- The door closes the tail of a toy quadcopter and keeps an 8 g battery in.
- A child opens it often, without a tool, but one push alone must not free it.
- Datum in mm: ground z = 0, tail toward +y, x = 0 in the middle.
- Hinge: two pockets 2.0 wide at y = 21, z = 9, from x = ±9.4 to ±11.1, open upward. Once the door is in, a post of the upper frame closes each pocket at z = 10.0. The door swings down by 148°.
- Catches: a fixed rib on each side, its tip at x = ±12.5, its front face at y = 29.25, from z = 22.5 to 25.4.
- The frame's flanks end at y = 30.6. The canopy's edge above lies at z = 27.2 between x = ±10.2, slopes down to z = 25.4 at x = ±12.2 and stays there further out.
- Battery: rear end at y = 25, on a deck at z = 19.8. Its plug lies across the tail at y = 24, z = 13.
- Yearly need: 50,000.

Frequent opening calls for a latch that bends without tiring, so the door is moulded in PP, with 0.8 mm walls and 1.4 mm cheeks.

Two slits free the cheeks from the rear plate above z = 14, and each becomes a tab. Its barb stands out 0.7 mm, of which 0.6 lies behind the frame's rib. At the rib's lower end, 8.5 mm above the root, the tab must give by these 0.6 mm. Its pad stiffens it from z = 17 up, so it bends almost only in the 3 mm above the root, where the cheek is 1.5 mm thick. The strain there is 3 · 1.5 · 0.6 · 8.5 / (2 · (8.5³ − 5.5³)) = 2.6 %, under the 3 to 4 % that PP bears in frequent use. Both tabs must be pinched together. The slits are 1 mm wide, so the rear plate stops a tab that is pressed too far.

Ribbed pads behind the flanks, out to x = ±15.0 over their ribs, give finger and thumb a hold. The hinge pins are 1.8 mm thick, for 0.1 mm of play all round.

Two inner ribs face the battery at about y = 25.4, so it can move back only 0.4 mm. The space ahead of them is left for the plug.

The part in CadQuery (millimetres):

```python
"""Battery door."""

import math
import cadquery as cq

WALL = 0.8
DRAFT = 1
SHUT_OFF = 3  # the lean of edges at which the halves of a mould meet
PLAY = 0.1  # between mouldings that lie in each other
SEAM = 19
TAIL_Y = 35
PORT_D = 1.2
TAIL_NOTCH = [(12.4, 24), (12.4, 25.2), (10.2, 27.2)]
CELL = (20, 32, 6.5)
CELL_Y = 9
CELL_PLAY = 0.3
CELL_BACK = CELL_Y + CELL[1] / 2 + CELL_PLAY
DECK_TOP = SEAM + WALL
DOOR_X, DOOR_FRONT, DOOR_TONGUE_Y, DOOR_KNEE, DOOR_BOTTOM, DOOR_ARCH_R = 12.4, 27.6, 19.6, 11.3, 7.5, 36
DOOR_CORNER, DOOR_BEVEL, DOOR_HOLE, DOOR_GROOVE_Y, DOOR_RIB_X = 0.5, 4.8, (-2.5, 29), 32.2, 5.1
TAB_T = 1.4
TAB_SLIT = 1
TAB_ROOT = 14
TAB_TOP = 25.1
TAB_BARB = 0.7
TAB_BARB_Y = 29.1
PAD_X, PAD_Y, PAD_Z, PAD_RIBS, PAD_RIB_PITCH, PAD_RIB_D = 14.7, 31, 17, 3, 1.3, 0.8
HINGE_Y = 21
HINGE_Z = 9
HINGE_D = 1.8
LUG_X = 9.4
LUG_W = 2.5


def lean(height, degrees=DRAFT):
    return height * math.tan(math.radians(degrees))


def outline(z, half):
    """A closed wire at height z, symmetric about the y axis; half runs upward on the right."""
    ring = [*half, *((-x, y) for x, y in reversed(half))]
    return cq.Wire.makePolygon([cq.Vector(x, y, z) for x, y in ring], close=True)


def block(x, y, z, draft=0):
    """A block between two values on each axis. With draft it narrows from its first z toward its second."""
    return (
        cq.Workplane("XY", origin=(sum(x) / 2, sum(y) / 2, z[0]))
        .rect(abs(x[1] - x[0]), abs(y[1] - y[0]))
        .extrude(z[1] - z[0], taper=draft)
    )


def post(d, z, at=(0, 0), draft=DRAFT):
    """A round post or core pin, d across at its first z, that narrows toward its second."""
    return (
        cq.Workplane("XZ")
        .polyline([(0, z[0]), (d / 2, z[0]), (d / 2 - lean(abs(z[1] - z[0]), draft), z[1]), (0, z[1])])
        .close()
        .revolve(360, (0, 0, 0), (0, 1, 0))
        .translate((*at, 0))
    )


def rib(plan, z, side=1, draft=0):
    """An upright prism on an anticlockwise plan (x, y), on one side of the body. With draft it narrows from its first z toward its second."""
    return (
        cq.Workplane("XY", origin=(0, 0, z[0]))
        .polyline([(side * x, y) for x, y in plan[::side]])
        .close()
        .extrude(z[1] - z[0], taper=draft)
    )


def across(width):
    return (-width / 2, width / 2)


HINGE_END = LUG_X + LUG_W - WALL


def door_body(wall=0.0):
    """The door's cup, before its front is cut back; with a wall, the room inside. Its cheeks are TAB_T / WALL times as thick as the rest."""
    top, cheek = TAIL_NOTCH[-1][1] + 1, wall * TAB_T / WALL
    below, tuck, above = lean(SEAM - DOOR_KNEE), lean(SEAM - DOOR_KNEE, SHUT_OFF), lean(top - SEAM, DRAFT * 0.6)
    if wall:
        levels = [(DOOR_BOTTOM - 0.3, DOOR_BEVEL + 1.6 * cheek, 1.3 + wall), (DOOR_KNEE + 0.45 * cheek, cheek + 1.5 * below, wall + tuck), (top, cheek, wall)]
    else:
        levels = [(DOOR_BOTTOM - 0.3, DOOR_BEVEL, 1.2), (DOOR_KNEE, below, tuck), (SEAM, 0, 0), (top, above, above)]
    corner = DOOR_CORNER - 0.4 * wall
    sections = [
        outline(z, [(DOOR_X - side, 5), (DOOR_X - side, TAIL_Y - rear - corner), (DOOR_X - side - corner, TAIL_Y - rear)])
        for z, side, rear in levels
    ]
    arch = cq.Workplane("XZ", origin=(0, 20, DOOR_BOTTOM + DOOR_ARCH_R)).circle(DOOR_ARCH_R - wall).extrude(30, both=True)
    return cq.Workplane(obj=cq.Solid.makeLoft(sections, True)).intersect(arch)


def door_slits():
    """They part the cheeks from the rear plate, so that each is a latch tab. The plate's edge stops a tab that is pressed too far."""
    outer = DOOR_X - TAB_T - 0.3
    return [block((side * (outer - TAB_SLIT), side * outer), (TAIL_Y - 3, TAIL_Y + 1), (TAB_ROOT, TAIL_NOTCH[-1][1] + 1), -DRAFT * 0.6) for side in (1, -1)]


def make_battery_door():
    top, plate = TAIL_NOTCH[-1][1] - PLAY / 2, DOOR_X - TAB_T - TAB_SLIT
    # Side view: the tongue, the cheeks, the rear plate
    side_view = (
        cq.Workplane("YZ")
        .polyline([(DOOR_TONGUE_Y, 0), (TAIL_Y + 1, 0), (TAIL_Y + 1, top), (DOOR_FRONT + lean(top - SEAM), top), (DOOR_FRONT, SEAM), (DOOR_FRONT, HINGE_Z + 1), (DOOR_TONGUE_Y, HINGE_Z + 1)])
        .close()
        .extrude(20, both=True)
    )
    door = door_body().cut(door_body(WALL)).intersect(side_view)
    for slit in door_slits():
        door = door.cut(slit)
    rib_limit = door_body(WALL / 2)
    for side in (1, -1):
        door = door.cut(block((side * plate, side * 20), (0, TAIL_Y + 1), (TAB_TOP, top)))
        door = door.cut(block((side * (LUG_X - 2 * PLAY), side * 20), (0, DOOR_FRONT), (0, SEAM)))
        door = door.cut(block((side * (DOOR_X - 0.4), side * 20), [DOOR_GROOVE_Y + y for y in across(TAB_SLIT)], (DOOR_BOTTOM, PAD_Z), DRAFT))
        # The tab's barb, which leads in with its front
        barb = [(DOOR_X - 0.4, DOOR_FRONT), (DOOR_X + TAB_BARB, TAB_BARB_Y - 0.3), (DOOR_X + TAB_BARB, TAB_BARB_Y), (DOOR_X - 0.4, TAB_BARB_Y)]
        door = door.union(rib(barb, (SEAM, TAB_TOP), side, DRAFT / 2))
        # Ribbed pad behind the frame's flank: both are pinched to open the door
        root, rear = DOOR_X - DOOR_CORNER - 0.2, TAIL_Y - 0.1
        pad = [(root, PAD_Y), (PAD_X, PAD_Y), (PAD_X, rear), (root, rear)]
        door = door.union(rib(pad, (SEAM, TAB_TOP), side, DRAFT))
        door = door.union(rib(pad, (SEAM, PAD_Z), side, 20))
        door = door.cut(block((side * DOOR_X, side * (PAD_X - WALL - 0.2)), (PAD_Y + WALL + 0.2, rear - WALL - 0.2), (TAB_TOP, SEAM), DRAFT))
        for k in range(PAD_RIBS):
            door = door.union(post(PAD_RIB_D, (SEAM, TAB_TOP), (side * (PAD_X - 0.1), (PAD_Y + rear) / 2 + (k - (PAD_RIBS - 1) / 2) * PAD_RIB_PITCH)))
        # Hinge pin
        door = door.union(
            cq.Workplane("YZ", origin=(side * (LUG_X - 2), HINGE_Y, HINGE_Z))
            .circle(HINGE_D / 2)
            .extrude(side * (HINGE_END - 2 * PLAY - LUG_X + 2))
        )
        # Rib from the pin to the cheek, and one that keeps the cell in
        pin_rib = block((side * (LUG_X - 2 * PLAY), side * (LUG_X - 2 * PLAY - 1.4)), (HINGE_Y - HINGE_D / 2, TAIL_Y), (DOOR_BOTTOM, HINGE_Z + 2.5), DRAFT)
        cell_rib = block([side * DOOR_RIB_X + x for x in across(WALL + 0.3)], (CELL_BACK, TAIL_Y), (DOOR_BOTTOM, DECK_TOP + 3), DRAFT / 2)
        door = door.union(pin_rib.intersect(rib_limit)).union(cell_rib.intersect(rib_limit))
    return door.cut(cq.Workplane("XY", origin=(*DOOR_HOLE, 0)).circle(PORT_D / 2).extrude(DOOR_KNEE))


result = make_battery_door()
```
